A thumb slider on the spine of a quadcopter holds the front edge of the battery hatch down. Measure along the deck from that edge. The deck is 1.8 mm thick and has a slot 7.5 mm wide, from 1.5 to 11.5 mm ahead of the edge. It is sintered PA12, and the hatch's opening begins 0.3 mm ahead of the edge. Shut, the slider must lap the hatch by at least 3 mm; a spring returns it with 2 to 4 N, and 5 mm of forward travel must free the hatch. The closing hatch pushes it aside with a face leaning 45° from the horizontal; the deck itself climbs 7.4° toward the hatch. Under the deck a keeper with a pocket 5.4 x 7.4 mm, its floor 5 mm below the deck's surface, is drawn up from below and stops the slider lifting out. The hatch's raised pad behind it is 2.4 mm high. A thumb may press with 30 N at either end of travel. Sixty are needed yearly.

The slider needs a flat head above the deck and a stem through it. I print both as one piece in sintered PA12.

The stem is 5 mm long and 7 wide. In the 10 mm slot that gives exactly 5 mm of travel, and the slot's ends are the stops. A 30 N thumb presses on 7 x 1.8 mm of deck, only 2.4 MPa. At the shut end it also bends the strip of deck between the slot and the hatch's opening, 7.5 mm long, held at both ends and on average 1.9 mm wide: 30 x 7.5 / 12 = 19 N mm on 1.8 x 1.9² / 6 = 1.1 mm³ gives 17 MPa, and sintered PA12 breaks at about 45 MPa.

The head laps the hatch by 3.3 mm, so full travel clears it with 1.7 mm to spare. Its rear edge leans at 45° from the horizontal, 52° to the deck, to match the hatch's face, which can then push it forward. It runs 0.25 mm above the deck and ends level with the hatch's pad at 2.4 mm. It widens from 17 to 20 mm toward the hatch. Two shallow grooves give the thumb a grip. They lie across the travel, one 1.5 mm and one 6.5 mm ahead of the hatch's edge, because grooves along it would hold nothing that way.

A 1.7 mm pilot, 6 mm deep, enters the stem's foot for the screw that draws up the keeper.

The part in build123d (millimetres):

```python
"""Latch. The thumb slider, on the front deck's frame; its stem reaches down through the deck."""

from math import atan, cos, sin, tan
from build123d import *

TIP_X = -208
NOSE_X = -129
NOSE_ARC = [(TIP_X, 103.5), (-174, 134.6), (NOSE_X, 151.5)]
CROWN_ARC = [(-36, 163.5), (5, 164), (78, 157.5)]
HATCH_FRONT = -92
GRIP_GROOVE, GRIP_STEP, GRIP_X = (6, 1, 0.5), 2.5, (-4, 9.5)  # across latch and pad; each pair lies a step to either side of its x, along the deck from the seam
HATCH_PAD_UP = 2.4
LATCH_OUTLINE = [(-11.5, 8.5), (-7, 8.5), (-3, 10), (4, 10)]  # along the deck from the seam, half width
LATCH_LAP = 3.3
LATCH_PLAY = 0.25
STEM_X = (-6.5, -1.5)
STEM_HALF = 3.5
STEM_FOOT = -5
PILOT_D = 1.7


def block(x, y, z):
    """A box between two values on each axis."""
    with BuildPart() as part:
        with Locations((sum(x) / 2, sum(y) / 2, sum(z) / 2)):
            Box(*[abs(b - a) for a, b in (x, y, z)])
    return part.part


def deck(start, end, x):
    """On the straight piece of the spine between two stations, at x."""
    slope = atan((end[1] - start[1]) / (end[0] - start[0]))
    return Plane((x, 0, start[1] + (x - start[0]) * tan(slope)), x_dir=(cos(slope), 0, sin(slope)), z_dir=(-sin(slope), 0, cos(slope)))


FRONT_DECK = deck(NOSE_ARC[2], CROWN_ARC[0], HATCH_FRONT)


def below(x, y, z):
    """A place on a face that looks down."""
    return Location((x, y, z), (180, 0, 0))


def bores(places, diameter, depth, start=0):
    """Holes that go in at the places, to be subtracted."""
    return [place * Pos(0, 0, start) * Solid.make_cylinder(diameter / 2, depth + start, Plane((0, 0, 0), z_dir=(0, 0, -1))) for place in places]


def symmetric(edge):
    """A closed outline from its right half."""
    return [(x, -y) for x, y in edge] + edge[::-1]


def grip_grooves(x):
    """A pair of grooves for the thumb, across the latch's travel, on the front deck's frame."""
    with BuildPart() as grooves:
        with BuildSketch(Plane.XY.offset(HATCH_PAD_UP - GRIP_GROOVE[2])):
            with Locations((x - GRIP_STEP, 0), (x + GRIP_STEP, 0)):
                SlotOverall(*GRIP_GROOVE[:2], rotation=90)
        extrude(amount=HATCH_PAD_UP)
    return grooves.part


bevel = FRONT_DECK.to_local_coords(FRONT_DECK.origin + Vector(1, 0, 1))
with BuildPart() as latch:
    with BuildSketch(Plane.XY.offset(LATCH_PLAY)):
        Polygon(*symmetric(LATCH_OUTLINE), align=None)
    extrude(amount=HATCH_PAD_UP - LATCH_PLAY)
    split(bisect_by=Plane((LATCH_LAP, 0, LATCH_PLAY), z_dir=bevel), keep=Keep.BOTTOM)
    add(grip_grooves(GRIP_X[0]), mode=Mode.SUBTRACT)
    add(block(STEM_X, (-STEM_HALF, STEM_HALF), (STEM_FOOT, LATCH_PLAY)))
    chamfer(latch.faces().sort_by(Axis.Z)[0].edges(), 0.4)
    add(bores([below(sum(STEM_X) / 2, 0, STEM_FOOT)], PILOT_D, 6), mode=Mode.SUBTRACT)

result = latch.part
```
